- A compression spring in a pair of locking pliers pushes on a toggle link. This part passes the push to the link and helps keep the spring straight.
- Datum: the centre of the link's rounded chin, radius 2 mm, on a link 4 mm thick. Distances run along the spring from there.
- Spring: 5.5 mm outside, 3.7 mm bore; its end is to sit 4.5 mm from the datum. It is 25 mm long locked and 30.5 mm open, always compressed, pushing 27 to 48 N.
- A flat guide from the far end, 1 mm thick and 2.8 mm wide, fills one side of the spring's middle plane. Its tip comes to 7.5 mm from the datum when locked and 13 mm when open; its shoulder comes to 29.5 mm.
- The chin turns about 63° in this part at each stroke.
- It goes in after the link is riveted in place. Some oil, some grit; 50,000 a year.

The spring never goes slack, so the shoe needs no pin: an open fork pressed on the chin stays there. Its 90° mouth ends in a 2.05 mm radius, which lets the 2 mm chin turn.

Everything else fits in one flat outline, so I blank it from 1 mm spring steel strip and blacken it. Two shoulders, 5.5 mm across in all, carry the spring's end at 4.5 mm.

Between them a stem 2.8 mm wide runs 22 mm into the coils, beside the guide from the other end. Together the two measure 2 × 2.8 mm, 3.44 mm corner to corner in the 3.7 mm bore, so the spring has little room to buckle. The stem ends at 26.5 mm, 3 mm short of the far shoulder when locked. Opened, the two still overlap by 13.5 mm.

CAD program (OpenSCAD, mm):

```openscad
// Spring shoe.

$fn = 96;

PLAY = 0.1;  // the mouth's round is this much larger in diameter than the chin
CHIN_R = 2;
SPRING_D = 5.5;
STRUT_T = 1;
STEM_W = 2.8;
STEM_L = 22;
SHOE_SHOULDER = 4.5;

// Corners of the two shoulders that the main spring bears on, and of the stem between them.
// Each corner is [x, y, fillet radius].
function stem(shoulder) =
    let (half = [
        [shoulder, SPRING_D / 2, 0.5],
        [shoulder, STEM_W / 2, 0.2],
        [shoulder + STEM_L, STEM_W / 2, 1]
    ])
    concat(half, [for (i = [2:-1:0]) [half[i][0], -half[i][1], half[i][2]]]);

SHOE = concat(
    [[0.5, -2.4, 0.5], [2.9, 0, CHIN_R + PLAY / 2], [0.5, 2.4, 0.5]],
    stem(SHOE_SHOULDER)
);

function xy(c) = [c[0], c[1]];
function unit(v) = v / norm(v);

// Arc of radius r that rounds corner p between its neighbours a and b.
function fillet(a, p, b, r) =
    let (
        u = unit(a - p),
        v = unit(b - p),
        half = acos(u * v) / 2,
        centre = p + unit(u + v) * r / sin(half),
        from = p + u * r / tan(half) - centre,
        start = atan2(from[1], from[0]),
        sweep = sign(u[1] * v[0] - u[0] * v[1]) * (180 - 2 * half),
        steps = ceil($fn * abs(sweep) / 360)
    )
    [for (i = [0:steps])
        let (t = start + sweep * i / steps)
        centre + r * [cos(t), sin(t)]];

module rounded_polygon(corners) {
    n = len(corners);
    polygon([for (i = [0:n - 1])
        each fillet(
            xy(corners[(i + n - 1) % n]),
            xy(corners[i]),
            xy(corners[(i + 1) % n]),
            corners[i][2]
        )]);
}

module shoe() {
    linear_extrude(height = STRUT_T)
        rounded_polygon(SHOE);
}

shoe();
```
